- The nodding part of a robot's neck: it joins the nod drive to the actuator that turns the head.
- Datum: crossing of the two axes; x sideways along the nod axis, z up, mm.
- Drive output at x 41, facing inward: Ø36 face, Ø14 pilot hole, four M4 threads on Ø25 at 45°, and a Ø3 dowel 12.5 above the axis.
- Other side: a 40 × 52 × 7 ball bearing, its inner ring from x −36 to −43.
- Head actuator: body Ø40 from z −14 to 33; 52 mm square flange resting at z 33, held by four M3 screws on Ø58 at 45°.
- Head cables enter from below and must follow ±30° of nod.
- Room: between cheeks at x −36 and 34.5; the floor is at z −56, and a wall along its front, from y −33 to −27, rises to z −38.
- Load: 14 Nm peak and about 3 kg.
- Indoors; 10 needed yearly.

Three interfaces meet at right angles here, so I cut them in one block of 6061 by milling. The body is a 66 mm cube with its underside rounded to 33 mm about the nod axis, so it turns 13.6 mm clear of the wall at the front of the floor. Square corners would sweep 46.7 mm and graze that wall's top edge, which is 46.6 mm from the axis.

On the drive side a Ø36 boss reaches the output and carries a pilot 2.5 mm long. The four M4 × 25 screws go in from inside. A Ø34 bore from the bearing side lets the heads and the key through, and leaves 17 mm of metal under the heads. The same bore leaves the bearing journal a wall of 3 mm, ample for a 3 kg head.

A Ø41 bore from the top takes the actuator with 0.5 mm all round. It crosses the Ø34 bore, so the drive screws must be tightened first. The cable slot underneath is 18 mm wide but 40 mm long fore and aft, because the cables swing that way when the head nods.

CAD program (CadQuery, mm):

```python
"""Neck block."""

import cadquery as cq

JOURNAL_PRESS = 0.01
FIT = 0.04
PILOT_LONG = 2.5
CLEARANCE = {4: 4.5}
BEARINGS = {"6808": (40, 52, 7, 44.5)}  # bore, outside, width, inner ring
DOWEL_PLAY = 0.02  # a dowel's hole is so much under size in one piece and over size in the other
DOWEL_HOLE = 3 + DOWEL_PLAY

# the output of the strain-wave gear
OUT_D, OUT_CIRCLE, OUT_SCREW, PILOT = 36, 25, 4, 14

NECK_CHEEK_X, NECK_R, NECK_FACE = (36, 47), 33, 41


def journal(number):
    return BEARINGS[number][0] + JOURNAL_PRESS


def across_x(level):
    """A workplane across x that reads (y, z)."""
    return cq.Workplane("YZ", origin=(level, 0, 0))


def make_neck_block():
    body = (
        cq.Workplane("XY")
        .box(2 * NECK_R, 2 * NECK_R, 2 * NECK_R)
        .edges("|X and >Z").fillet(3)
        .edges("|X and <Z").fillet(NECK_R - 0.1)
        .faces("<X or >X").edges().chamfer(1)
    )

    # output seat, shoulder and bearing journal
    body = body.union(across_x(NECK_R).circle(OUT_D / 2).extrude(NECK_FACE - NECK_R))
    body = body.union(across_x(-NECK_R).circle(22).extrude(NECK_R - NECK_CHEEK_X[0]))
    body = body.union(
        across_x(-NECK_R)
        .circle(journal("6808") / 2)
        .extrude(NECK_R - NECK_CHEEK_X[0] - 7)
        .faces("<X").edges().chamfer(0.6)
    )

    # ribs, parted by a groove
    ribs = (
        cq.Workplane("XZ", origin=(0, -NECK_R, 0))
        .pushPoints([(0, 3), (0, 11)])
        .rect(28, 4)
        .extrude(2)
        .edges("|Y").fillet(1.5)
        .faces("<Y").edges().chamfer(1)
    )
    body = body.union(ribs)
    groove = cq.Workplane("XY").box(2.2, 4, NECK_R + 13, centered=(True, False, False))
    body = body.cut(groove.translate((0, -NECK_R - 3, -12)))

    body = body.cut(across_x(-60).circle(34 / 2).extrude(84))
    body = body.cut(cq.Workplane("XY", origin=(0, 0, -20)).circle(41 / 2).extrude(NECK_R + 20))

    # cable way
    cable_way = (
        cq.Workplane("XY", origin=(0, 0, -NECK_R))
        .rect(18, 40)
        .extrude(NECK_R)
        .edges("|Z").fillet(6.1)
    )
    body = body.cut(cable_way)

    # pilot, screw holes, dowel hole and cable bore at the gear's output
    pilot = (
        across_x(NECK_FACE)
        .circle((PILOT - FIT) / 2)
        .extrude(PILOT_LONG)
        .faces(">X").edges().chamfer(0.5)
    )
    body = body.union(pilot)
    body = body.cut(
        across_x(NECK_FACE - 17)
        .polarArray(OUT_CIRCLE / 2, 45, 360, 4)
        .circle(CLEARANCE[OUT_SCREW] / 2)
        .extrude(25)
    )
    body = body.cut(
        across_x(NECK_FACE).center(0, OUT_CIRCLE / 2).circle(DOWEL_HOLE / 2).extrude(-6)
    )
    body = body.cut(
        across_x(NECK_FACE - 20).circle((PILOT - 5.5) / 2).extrude(20 + PILOT_LONG)
    )

    # threads of the pan screws
    return body.cut(
        cq.Workplane("XY", origin=(0, 0, NECK_R + 4))
        .polarArray(58 / 2, 45, 360, 4)
        .circle(3 / 2)
        .extrude(-11.5)
    )


result = make_neck_block()
```
